- Carries the motor of a robot's elbow and lets its belt be tightened.
- Datum: motor axis, y up the arm. The driven pulley's axis is at (−24, 170.8).
- Motor: 60 mm square flange, Ø50 pilot 2.5 mm high, four clearance holes for M4 on Ø70, 1.65 kg. Its screws come from the motor's side.
- Arm: two flat pads on the same side as the motor, with M5 threads at x ±23, y = 52.5 and 72.5. Nothing supports the motor elsewhere.
- Adjustment: at least 3 mm along y.
- The belt runs 22.5 mm from the motor's face, beyond the plate. Useful pull 144 N; take 300 N on the shaft with the pretension.
- Dry, inside a sealed cover. 1,200 a year.

Everything lies in one plane, so a flat blank is enough: S235, 4.76 mm thick, laser cut, then drilled and tapped in a jig and zinc plated.

The plate is 62 mm wide and 111.5 mm long. The motor's pilot sits in a Ø50.5 hole, and four M4 threads take its screws. The plate reaches past the motor to the pads, where four slots, 8.5 mm long and 5.8 wide, give M5 screws 3.5 mm of travel, within 8° of the belt's line.

The belt pulls about 20 mm from the plate's middle, so 300 N bends it with 6 Nm. The weakest place between the motor's flange and the pads is the first row of slots, where 50.4 mm of width is left: 6 × 6,000 / (50.4 × 4.76²) = 32 MPa. That is low for mild steel, and the thickness also gives M4 more than six threads.

CAD program (FreeCAD, mm):

```python
"""Elbow motor plate."""

import math
import FreeCAD as App
import Part
from FreeCAD import Vector

PLATE = 4.76
CLEAR = {3: 3.4, 4: 4.5, 5: 5.5, 6: 6.6, 8: 9, 10: 11}

# AC servo motor: flange face on z = 0, shaft toward +z
MOTOR_400 = {"pilot": 50, "circle": 70, "screw": 4, "screws": 4}
PLATE_3_RISE = 62.5


def polar(r, angle, about=(0, 0)):
    return about[0] + r * math.cos(math.radians(angle)), about[1] + r * math.sin(math.radians(angle))


def ring(count, circle, about=(0, 0), first=0.5):
    return tuple(polar(circle / 2, (k + first) * 360 / count, about) for k in range(count))


def grid(w, h, about=(0, 0)):
    return tuple((about[0] + u * w / 2, about[1] + v * h / 2) for u in (-1, 1) for v in (-1, 1))


def oblong(u0, u1, v0, v1, r):
    """A plate with round corners."""
    box = Part.makeBox(u1 - u0, v1 - v0, PLATE, Vector(u0, v0, 0))
    return box.makeFillet(r, [e for e in box.Edges if e.BoundBox.ZLength > PLATE / 2])


def slot(length, width, spot):
    """A slot along y, through the plate."""
    u, v = spot
    r = width / 2
    h = length / 2 - r
    edges = [
        Part.LineSegment(Vector(u + r, v - h, 0), Vector(u + r, v + h, 0)).toShape(),
        Part.Arc(Vector(u + r, v + h, 0), Vector(u, v + h + r, 0), Vector(u - r, v + h, 0)).toShape(),
        Part.LineSegment(Vector(u - r, v + h, 0), Vector(u - r, v - h, 0)).toShape(),
        Part.Arc(Vector(u - r, v - h, 0), Vector(u, v - h - r, 0), Vector(u + r, v - h, 0)).toShape(),
    ]
    return Part.Face(Part.Wire(edges)).extrude(Vector(0, 0, PLATE))


PLATE_3_SPOTS = grid(46, 20, (0, PLATE_3_RISE))


def motor_plate(motor, blank, spots, size):
    """The motor's axis is the origin; the slots let the plate slide along y to tighten the belt."""
    cuts = [Part.makeCylinder(motor["pilot"] / 2 + 0.25, PLATE)]
    cuts += [slot(CLEAR[size] + 3, CLEAR[size] + 0.3, spot) for spot in spots]
    cuts += [Part.makeCylinder(motor["screw"] / 2, PLATE, Vector(u, v, 0)) for u, v in ring(motor["screws"], motor["circle"])]
    return blank.cut(cuts)


plate = motor_plate(MOTOR_400, oblong(-31, 31, -30, PLATE_3_RISE + 19, 10), PLATE_3_SPOTS, 5)

result = plate
Part.show(result)
```
